- Front end of a 0.37 kW flange motor: it carries the motor on the machine and holds the drive-end bearing. Heights run from the mounting face toward the motor.
- Machine: rim 160 mm, spigot 110 j6 standing 3.5 forward, four 10 mm holes on a 130 circle, on the diagonals. M8 x 20 screws enter from the motor's side.
- Bearing 35 x 11 at 17 to 28, held both ways. Lip seal 26 x 7 at 6 to 13.
- A shaft circlip 22 across goes on at 16 to 17, from the drive side, before the seal.
- Housing: front face at 33, centring bore 106.02, 4 deep. Four M4 bolts on a 128 circle, at top, bottom and sides, put in from the drive side.
- Windings begin at 39.5.
- Loads: 515 N radial at the bearing, 250 N axial, 6.8 N m, and the 7.4 kg motor.
- Splashing water; 30,000 a year.

At 30,000 a year this is a die casting in A380, turned on the rim, spigot, joint face and bores. Bearing seat and centring faces are turned in one chucking, so the bearing runs true to the housing.

The barrel is 120 mm across with a 4 mm wall. Scallops of 10 mm radius run along it behind the mounting holes, from 6.5 to the joint, which leaves 26.5 mm for an M8 x 20 screw. They cut through the wall, so the walls behind them step inward and run on as four tongues, 18 wide and 3 long. At 105.98 mm these centre the shield with 0.04 of play.

The M4 bolts go in through four more 10 mm holes, which narrow to 7.5 and seat the heads at 23, well below the face.

A shoulder and a circlip groove hold the bearing. The 24 mm opening in front of it lets the shaft's circlip through. Eight ribs tie the hub to the barrel, and the flange's back is cored to a 5.5 mm web between the holes.

CAD program (CadQuery, mm):

```python
"""Flange shield."""

import math
import cadquery as cq

DRAFT = 1.5  # die castings, outside
CORE_DRAFT = 3  # die castings, in pockets
STOCK = 0.5  # on faces that are machined
M4_CLEAR = 4.5
FLANGE_R, FLANGE_T = 80, 10
SPIGOT_R, SPIGOT_H, SPIGOT_LAND = 55, 3.5, 3
FLANGE_PCR, FLANGE_HOLE = 65, 10  # four mounting holes on the diagonals, four blind access holes between them
DISH_R, DISH_Z = 19, 5
BARREL_R, WALL = 60, 4
FLANGE_WEB, FLANGE_RIM, FLANGE_BOSS_R = 5.5, 2.8, 8.5  # the back is cored out between the holes
BOSS_R, BOSS_STEP = (6.2, 5.2), 24  # stepped bolt bosses along the barrel
MOUNT_SEAT, SCALLOP_R, SCALLOP_DRAFT = 6.5, 10, 1  # a scallop runs along the barrel behind each mounting hole, for an M8 screw or nut and a ring spanner
TONGUE_R, TONGUE_T, TONGUE_W = 53, 3, 18  # the walls behind the scallops run on as four tongues, which centre the shield in the housing's bore
FRONT = 33
REGISTER_L = 3
BOLT_PCR, BOLT_BORE = 64, 7.5
BOLT_SEAT, ACCESS_DEEP = FRONT - 10, 8  # the front bolts lie behind four of the flange's holes
BEARING_D = 35
BEARING_W = 11
ABUTMENT_D = 30
SEAL_D, SEAL_W, SEAL_LEAD, SEAL_STOP = 26, 7, (0.35, 1), 1  # the seats have a 20 degree lead-in and a shoulder
FRONT_BEARING = 17
BORE_GROOVE_D = 37
BORE_GROOVE_W = 1.6
FRONT_SEAT_R = (BEARING_D - 0.01) / 2
HUB_R = 21
FRONT_HUB_END = 33
FRONT_SEAL = DISH_Z + SEAL_LEAD[1]
RIB_T = 2.4


def slope(length, angle):
    return length * math.tan(math.radians(angle))


def pad(long, wide, high, r=0.8, lean=DRAFT):
    """A drafted block with its top, of the given size, on z = 0."""
    grow = slope(high, lean)
    foot = cq.Sketch().rect(long + 2 * grow, wide + 2 * grow).vertices().fillet(r + grow).reset()
    return cq.Workplane("XY", origin=(0, 0, -high)).placeSketch(foot).extrude(high, taper=lean)


def pin(d, deep, lean=CORE_DRAFT):
    """A tapered core pin or boss along +z."""
    return cq.Workplane(obj=cq.Solid.makeCone(d / 2, d / 2 - slope(deep, lean), deep))


def around(tool, radius, count, start=0):
    """Copies of a tool on a circle about z, each turned to face outwards."""
    copies = cq.Workplane("XY").polarArray(radius, start, 360, count).eachpoint(lambda loc: tool.val().moved(loc))
    return cq.Workplane(obj=cq.Compound.makeCompound(copies.vals()))


def rounded(section, radius, corners):
    """Fillet the vertices of a sketch that lie at the given corners."""
    for corner in corners:
        section = section.reset().vertices(cq.selectors.NearestToPointSelector((*corner, 0))).fillet(radius)
    return section.reset()


def turned(*points, rounds=()):
    """A body of revolution about z from (r, z) corners; rounds are (radius, numbers of corners)."""
    section = cq.Sketch().polygon([*points, points[0]])
    for radius, corners in rounds:
        section = rounded(section, radius, [points[k] for k in corners])
    return cq.Workplane("XZ").placeSketch(section).revolve(360, (0, 0, 0), (0, 1, 0))


def ribs(count, r0, r1, z, high, start):
    """Radial ribs that stand on the plane z, along +z."""
    return around(pad(r1 - r0, RIB_T - 0.4, high, lean=2).translate((0, 0, z + high)), (r0 + r1) / 2, count, start)


def flange_casting():
    face, nose, end, inner = -STOCK, -SPIGOT_H - STOCK, FRONT + STOCK, BARREL_R - WALL
    lip, seal, seat = SPIGOT_R - SPIGOT_LAND, SEAL_D / 2 - STOCK, BEARING_D / 2 - STOCK
    stop, tongue = FRONT_SEAL + SEAL_W - STOCK, TONGUE_R + STOCK
    outline = (
        cq.Workplane("XY")
        .polyline([(DISH_R, DISH_Z), (seal + 0.2, DISH_Z), (seal - 0.25, stop), (seal - SEAL_STOP - 0.2, stop), (seal - SEAL_STOP + 0.2, FRONT_BEARING + STOCK),
                   (seat - 0.4, FRONT_BEARING + STOCK), (seat + 0.2, FRONT_HUB_END),
                   (HUB_R - 0.3, FRONT_HUB_END), (HUB_R + 0.2, DISH_Z + WALL), (40, DISH_Z + 2), (inner - 2.5, 4), (inner - 1, 5.5), (inner, end),
                   (BARREL_R - 0.5, end), (BARREL_R + 0.2, FLANGE_T), (FLANGE_R + STOCK - 0.2, FLANGE_T), (FLANGE_R + STOCK, face),
                   (SPIGOT_R + STOCK + 0.1, face), (SPIGOT_R + STOCK, nose), (lip, nose), (lip - 1, -1)])
        .threePointArc((36, DISH_Z - 1.7), (DISH_R, DISH_Z))
        .close()
    )
    corners = [(HUB_R + 0.2, DISH_Z + WALL), (inner - 2.5, 4), (inner - 1, 5.5), (lip - 1, -1), (seat - 0.4, FRONT_BEARING + STOCK), (SPIGOT_R + STOCK + 0.1, face)]
    section = rounded(cq.Sketch().face(outline.val()), 1.2, corners)
    casting = cq.Workplane("XZ").placeSketch(section).revolve(360, (0, 0, 0), (0, 1, 0))

    # pockets in the flange's back
    pockets = turned((BARREL_R + 0.2, FLANGE_T), (BARREL_R + 0.5, FLANGE_WEB), (FLANGE_R - FLANGE_RIM - 0.3, FLANGE_WEB), (FLANGE_R - FLANGE_RIM, FLANGE_T), rounds=[(1, (1, 2))])
    for start, top, r in ((0, FLANGE_T + 1, FLANGE_BOSS_R + 0.5), (45, MOUNT_SEAT, SCALLOP_R + 0.5)):  # bosses of the access holes, seats of the mounting screws
        pockets = pockets.cut(around(pin(2 * r, top - FLANGE_WEB + 1).translate((0, 0, FLANGE_WEB - 1)), FLANGE_PCR, 4, start))
    casting = casting.cut(pockets)

    for z, top, r, taper in ((FLANGE_T - 1, BOSS_STEP, BOSS_R[0], DRAFT), (BOSS_STEP - 1, end, BOSS_R[1], 1)):  # stepped bolt bosses
        root = inner + 1.5 - BOLT_PCR
        boss = (
            cq.Workplane("XY", origin=(0, 0, z))
            .moveTo(root, -r)
            .lineTo(0, -r)
            .threePointArc((r, 0), (0, r))
            .lineTo(root, r)
            .close()
            .extrude(top - z, taper=taper)
        )
        casting = casting.union(around(boss, BOLT_PCR, 4))

    # walls behind the scallops, with their tongues
    walls = around(pad(2 * TONGUE_T, TONGUE_W, FRONT, r=1.5, lean=2).translate((0, 0, end + REGISTER_L)), tongue, 4, 45)
    walls = walls.intersect(turned((0, 0), (inner + 1, 0), (inner + 1, end), (tongue, end), (tongue - 0.2, end + REGISTER_L), (0, end + REGISTER_L)))
    casting = casting.union(walls)
    casting = casting.cut(around(pin(2 * SCALLOP_R, end - MOUNT_SEAT, -SCALLOP_DRAFT).translate((0, 0, MOUNT_SEAT)), FLANGE_PCR, 4, 45))

    webs = ribs(8, HUB_R - 1, inner, 2, 20, 22.5)
    webs = webs.intersect(turned((0, DISH_Z + 2), (40, DISH_Z + 0.5), (inner - 2, 2.5), (inner + 1, 2.5), (inner + 1, FRONT), (0, FRONT)))
    casting = casting.union(webs)

    for start, deep in ((0, ACCESS_DEEP), (45, MOUNT_SEAT - 1)):
        casting = casting.cut(around(pin(FLANGE_HOLE - STOCK, deep).translate((0, 0, face)), FLANGE_PCR, 4, start))
    casting = casting.cut(around(pin(BOLT_BORE - 0.6, BOLT_SEAT, lean=2).translate((0, 0, face)), BOLT_PCR, 4))
    bolt_pin = pin(M4_CLEAR - STOCK, end - BOLT_SEAT - 1.5).rotate((0, 0, 0), (1, 0, 0), 180).translate((0, 0, end))
    return casting.cut(around(bolt_pin, BOLT_PCR, 4))


FRONT_BORE = [(BEARING_D / 2 + 0.5, FRONT_HUB_END), (FRONT_SEAT_R, FRONT_HUB_END - 1), (FRONT_SEAT_R, FRONT_BEARING), (ABUTMENT_D / 2, FRONT_BEARING),
              (ABUTMENT_D / 2, FRONT_BEARING - 1), (SEAL_D / 2 - SEAL_STOP, FRONT_BEARING - 1), (SEAL_D / 2 - SEAL_STOP, FRONT_SEAL + SEAL_W - 1)]
FRONT_SEAL_BORE = [(SEAL_D / 2 + SEAL_LEAD[0], DISH_Z), (SEAL_D / 2, FRONT_SEAL), (SEAL_D / 2, FRONT_SEAL + SEAL_W), (SEAL_D / 2 - 2, FRONT_SEAL + SEAL_W)]

groove, end, r = FRONT_BEARING + BEARING_W, FRONT + REGISTER_L, TONGUE_R - 0.01
shield = (
    flange_casting()
    .cut(turned((SPIGOT_R - 6, -SPIGOT_H), (SPIGOT_R - 0.5, -SPIGOT_H), (SPIGOT_R, 0.5 - SPIGOT_H), (SPIGOT_R, 0), (FLANGE_R - 0.5, 0), (FLANGE_R, 0.5), (FLANGE_R, FLANGE_T + 1),
                (FLANGE_R + 1, FLANGE_T + 1), (FLANGE_R + 1, -5), (SPIGOT_R - 6, -5)))
    .cut(turned((0, end), (r - 0.5, end), (r, end - 0.5), (r, FRONT), (FLANGE_R, FRONT), (FLANGE_R, end + 1), (0, end + 1)))  # tongues and joint face
    .cut(turned((0, FRONT_HUB_END), *FRONT_BORE, (0, FRONT_BORE[-1][1])))
    .cut(turned((0, DISH_Z), *FRONT_SEAL_BORE, (0, FRONT_SEAL + SEAL_W)))
    .cut(cq.Workplane("XY", origin=(0, 0, groove)).circle(BORE_GROOVE_D / 2).extrude(BORE_GROOVE_W))
)
for pcr, start, d, deep in (
    (FLANGE_PCR, 45, FLANGE_HOLE, MOUNT_SEAT),
    (FLANGE_PCR, 0, FLANGE_HOLE, ACCESS_DEEP),
    (BOLT_PCR, 0, BOLT_BORE, BOLT_SEAT),  # the shield bolts go in through four of the flange's holes
    (BOLT_PCR, 0, M4_CLEAR, FRONT),
):
    shield = shield.cut(cq.Workplane("XY").polarArray(pcr, start, 360, 4).circle(d / 2).extrude(deep))

result = shield
```
